The bell is the rotating top of a small outrunner motor. It joins the shaft, the magnet ring and the propeller. Heights are from the motor's mounting face, in mm.

- Shaft: 2.02 diameter for a press fit, with a 2.8 collar that stops at height 9.3.
- Steel ring: 16.6 bore, 18.2 outside, heights 3 to 9.
- Twelve magnets, 3.2 wide, stand evenly inside the ring with their tops at 8. They reach in to radius 7.2 and need spacing while the glue sets.
- Copper coils below reach height 9, out to radius 6.2, and need cooling air.
- Propeller: sits at height 11.5, held by two M2 screws 5 apart that reach 2 below the seat.
- 4 N thrust, 35 mN m, up to 31,000 rpm; balanced after assembly.
- 1,200 a year.

At 31,000 rpm everything must run true, so the shaft bore and the ring's seat are turned about one axis, in 6061-T6. The steel ring carries the magnets' outward pull; the bell only has to centre the ring, pass its torque to the propeller and pass the propeller's thrust to the shaft.

- A spigot of 16.64 mm presses 0.04 mm tight into the ring, and a rim above it stops the ring at height 9.
- The spigot's lower 1 mm is milled into a comb of twelve slots, 3.24 mm wide. They take the magnets' tops with 0.02 mm a side, so no gluing jig has to space them.
- The web's underside is at 9.3, on the shaft's collar and 0.3 mm above the coils.
- The hub is 2.2 mm thick there, which gives the propeller screws their 2 mm of thread.
- Six windows between 1.1 mm spokes let air to the copper and save spinning mass.

The bell is tumbled and anodised.

The model, in build123d:

```python
"""Bell."""

from build123d import *

M2 = 2.0
LEAD_IN = 0.2
RING_D, RING_BORE, RING_Z, RING_H = 18.2, 16.6, 3.0, 6.0
MAGNETS = 12
MAGNET_W = 3.2
GLUE_GAP = 0.02
COMB_H, COMB_SLOT = 1.0, MAGNET_W + 2 * GLUE_GAP
RIM_Z, RIM_H, SPIGOT_H, SPIGOT_D, BELL_RECESS = RING_Z + RING_H, 0.7, 2.0, RING_BORE + 0.04, 15.0
WEB_Z, BELL_Z, BELL_SEAT_D, BELL_BORE = 9.3, 11.5, 8.4, 2.0
WINDOWS, WINDOW_FROM, WINDOW_TO, WINDOW_R, SPOKE_W = 6, 4.4, 7.4, 1.1, 1.1
PROP_SCREWS = 5.0


def turned(profile):
    """A solid of revolution about z from its half section (diameter, z)."""
    with BuildPart(mode=Mode.PRIVATE) as solid:
        with BuildSketch(Plane.XZ):
            with BuildLine():
                Polyline(*[(d / 2, z) for d, z in profile], close=True)
            make_face()
        revolve(axis=Axis.Z)
    return solid.part


def bell_windows():
    with BuildSketch(mode=Mode.PRIVATE) as windows:
        Circle(WINDOW_TO)
        Circle(WINDOW_FROM, mode=Mode.SUBTRACT)
        with PolarLocations(WINDOW_TO, WINDOWS):
            Rectangle(WINDOW_TO, SPOKE_W, mode=Mode.SUBTRACT)
        fillet(windows.vertices(), WINDOW_R)
    return windows.sketch


with BuildPart() as part:
    add(turned([(BELL_BORE, WEB_Z), (BELL_RECESS, WEB_Z), (BELL_RECESS, RIM_Z - SPIGOT_H), (SPIGOT_D - 2 * LEAD_IN, RIM_Z - SPIGOT_H), (SPIGOT_D, RIM_Z - SPIGOT_H + LEAD_IN), (SPIGOT_D, RIM_Z),
                (RING_D, RIM_Z), (RING_D, RIM_Z + RIM_H), (BELL_SEAT_D, BELL_Z), (BELL_BORE, BELL_Z)]))
    with BuildSketch(Plane.XY.offset(RIM_Z)):
        add(bell_windows())
    extrude(amount=BELL_Z - RIM_Z, mode=Mode.SUBTRACT)
    with BuildSketch(Plane.XY.offset(RIM_Z - SPIGOT_H)):  # the spigot ends in a comb that spaces the magnets
        with PolarLocations(SPIGOT_D / 2, MAGNETS):
            Rectangle(SPIGOT_D - BELL_RECESS + 1, COMB_SLOT)
    extrude(amount=COMB_H, mode=Mode.SUBTRACT)
    with GridLocations(PROP_SCREWS, 0, 2, 1):
        Hole(M2 / 2)

result = part.part
```
